- Closes the top of a hollow link that joins two vertical swivels, the highest point of a hospital cart until its boom is raised.
- The link is 58 mm wide with round ends, and its two swivel axes are 250 mm apart.
- Under the lid lie the swivels' nuts, in 53 mm pockets, and a data lead that reaches to 5.5 mm below the link's top face.
- The link has solid metal for fixings at 14 mm either side of its centreline, 30 mm from each axis toward the other.
- A dealer opens it to thread the lead or service the swivels.
- No load but wiping and knocks; disinfectant. Nothing may stand up to catch a cloth.
- 150 a year.

This is a flat cover, so it is cut from sheet: 5052 aluminium, laser cut, then drilled and countersunk. No bend or rim is needed, since the link's own walls carry it all round.

The outline repeats the link's, 308 x 58 mm with full round ends, so the two read as one body and leave no step to clean.

The sheet is 3 mm thick. An M3 countersunk head takes 1.7 mm of that, which leaves 1.3 mm of metal under the cone and a flush top. The widest free span is only the 53 mm pocket. Four screws at the given points are enough, two near each swivel, and a hex key opens the lid. Its underside is plain, so the lead below keeps its 5.5 mm.

CAD program (build123d, mm):

```python
"""Link lid."""

from build123d import *

LID_T, LID_SCREWS = 3, [(-14, 30), (14, 30)]
HUB_D = 58
LINK_L = 250
CLEAR = {3: 3.4, 4: 4.5, 5: 5.5, 6: 6.6, 8: 9}
DOWN = (Align.CENTER, Align.CENTER, Align.MAX)


def drill(d, depth):
    Cylinder(d / 2, depth, align=DOWN, mode=Mode.SUBTRACT)


def sink(m, depth, under=0):
    """A clearance hole for an ISO 10642 head, which lies flush or so far under the face."""
    drill(CLEAR[m], depth)
    Cone(CLEAR[m] / 2, 1.12 * m + under, 1.12 * m + under - CLEAR[m] / 2, align=DOWN, mode=Mode.SUBTRACT)


LINK_HUBS = (Location(), Pos(0, LINK_L) * Rot(0, 0, 180))


def link_plan():
    with BuildSketch() as plan:
        with Locations((0, LINK_L / 2)):
            SlotCenterToCenter(LINK_L, HUB_D, rotation=90)
    return plan.sketch


plan = link_plan()
hubs = LINK_HUBS

with BuildPart() as cover:
    extrude(plan, LID_T)
    with Locations(*[hub * Pos(x, y, LID_T) for hub in hubs for x, y in LID_SCREWS]):
        sink(3, LID_T)

result = cover.part
```
